We need one small gear for the four motors that drive a floor robot's wheels and side brushes. Each motor has a knurled 2 mm shaft. Heights count from the motor's face: the shaft ends at 6.2 on the wheel motors and 6.0 on the brush motors, and the shaft's boss reaches 1.6.

The gear meshes with a 46-tooth wheel of module 0.5, 20 degrees, profile shift -0.35, at 14.5 mm centres. That wheel lies between 2.1 and 5.7 in the wheel drive, where it is nylon, and between 2.4 and 5.4 in the brush drive, where it is acetal. The ratio is 46:12.

Peak torque is 0.0115 N m at the wheel motor and 0.002 N m at the brush motor. Speeds reach 4,300 and 7,900 rpm. The gears run greased in closed cases. We use 400,000 a year.

One gear has to suit both drives, so its width comes from the wider mesh: 4 mm covers the 3.6 mm wheel face. It is a plain toothed cylinder with no hub, because the shaft is only about 6 mm long.

Twelve teeth at 20 degrees would be undercut below a shift of (17 - 12) / 17 = 0.29. A shift of +0.35 avoids that and matches the wheel's -0.35, so the centres stay at 14.5.

The peak torque puts 0.0115 / 0.003 = 3.8 N on a tooth, about 9 MPa with a form factor of 0.25. Acetal carries that and runs well against nylon. Against the acetal wheel it is the poorer pair, but the load there is under a fifth.

The bore is 1.95 mm, pressed on the 2 mm knurl, with 1.6 mm of wall left under the teeth. At 400,000 a year it is injection moulded, gated on its face, clear of the teeth.

CAD program (CadQuery, mm):

```python
"""Motor pinion. Its end toward the motor lies on z = 0, which is 2.1 from the motor's face on the wheel motors and 2.0 on the brush motors."""

import math
import cadquery as cq

WHEEL_STAGES = (0.5, 12, 46), (0.6, 13, 47), (0.8, 12, 45)
SHIFT, BACKLASH = 0.35, 0.16  # in modules
GEAR_FACE = 4


def polar(r, angle):
    return r * math.cos(math.radians(angle)), r * math.sin(math.radians(angle))


def teeth(module, count):
    """Involute teeth of 20 degrees. A pinion has a tooth on +X."""
    alpha = math.radians(20)
    pitch_r = module * count / 2
    base_r, root_r, tip_r = pitch_r * math.cos(alpha), pitch_r - module * (1.25 - SHIFT), pitch_r + module * (0.95 + SHIFT)
    involute = lambda a: math.tan(a) - a
    at_base = (math.pi / 2 + 2 * SHIFT * math.tan(alpha) - BACKLASH / 2) / count + involute(alpha)
    half = lambda r: math.degrees(at_base - involute(math.acos(min(base_r / r, 1))))
    middle_r, step = (root_r + tip_r) / 2, 360 / count
    outline = cq.Workplane("XY").moveTo(*polar(root_r, -half(root_r)))
    for k in range(count):
        a = k * step
        if k:
            outline = outline.lineTo(*polar(root_r, a - half(root_r)))
        outline = (
            outline.threePointArc(polar(middle_r, a - half(middle_r)), polar(tip_r, a - half(tip_r)))
            .lineTo(*polar(tip_r, a + half(tip_r)))
            .threePointArc(polar(middle_r, a + half(middle_r)), polar(root_r, a + half(root_r)))
        )
    return outline.close()


pinion = (
    teeth(*WHEEL_STAGES[0][:2])
    .extrude(GEAR_FACE)
    .faces(">Z")
    .workplane(origin=(0, 0, 0))
    .hole(1.95)
)

result = pinion
```
